A magnet rotor of 1.3 kg runs at 6,000 rpm and has to be balanced to G2.5. One of these pieces sits at each end of its core and gives up metal for that.

- Shaft seat: 20.02 mm across, steel. The rotor may reach well over 100 °C.
- Core and magnets end in a flat face, 42 mm across. A glass band wound over the magnets must run out on to this piece.
- The stator's bore outside is 44 mm, and the band takes 0.4 mm on each side.
- Up to 8 mm of length is free at each end.
- It must allow a correction of 12 g mm at any angle.
- It must not lead the magnets' flux round their ends.
- 8,000 a year.

G2.5 at 6,000 rpm allows 2.5 / 628 = 0.004 mm of offset, or about 5 g mm on 1.3 kg. The correction must come in steps no coarser than that.

I make the plate 6 mm thick. A hole 5 mm across and 5 mm deep on a 32 mm circle takes out 0.27 g, which is about 4 g mm, and four side by side give more than the 12 asked. They stay clear of bore and rim. They are cut with a flat end mill that cuts to its centre, which leaves a floor of 1 mm; a common drill's point is 1.5 mm long and would come through into the core.

Aluminium 6061 is non-magnetic, so it doesn't short the magnets' ends, and it adds little inertia. It grows more than the steel shaft when hot and would lose a press fit. The bore is therefore 20.08 mm, which leaves 0.03 mm all round for adhesive.

The outside is 42 mm, level with the magnets, so the band runs on without a step. It is a plain ring, turned from bar with 0.3 mm edges.

The part in build123d (millimetres):

```python
"""Balance plate. Blank as made: the balancing holes differ from rotor to rotor and aren't drawn"""

from build123d import *

EDGE = 0.3
CORE_PRESS = 0.02
BOND = 0.06
CORE_BORE = 20
CORE_D = 36
MAGNET_T = 3
ROTOR_D = CORE_D + 2 * MAGNET_T
BALANCE_T = 6


def half_section(*corners):
    """The section of a round piece, from corners (diameter, z) or (diameter, z, radius)."""
    with BuildSketch() as sketch:
        Polygon(*[(c[0] / 2, c[1]) for c in corners], align=None)
        for d, z, radius in (c for c in corners if len(c) == 3):
            fillet(sketch.vertices().sort_by_distance((d / 2, z))[0], radius)
    return Plane.XZ * sketch.sketch


CORE_SEAT_D = CORE_BORE + CORE_PRESS


def bush_section(bore, outside, length, edge):
    return [(bore, edge), (bore + 2 * edge, 0), (outside - 2 * edge, 0), (outside, edge), (outside, length - edge),
            (outside - 2 * edge, length), (bore + 2 * edge, length), (bore, length - edge)]


BALANCE_PLATE = bush_section(CORE_SEAT_D + BOND, ROTOR_D, BALANCE_T, EDGE)

with BuildPart() as plate:
    revolve(half_section(*BALANCE_PLATE))

result = plate.part
```
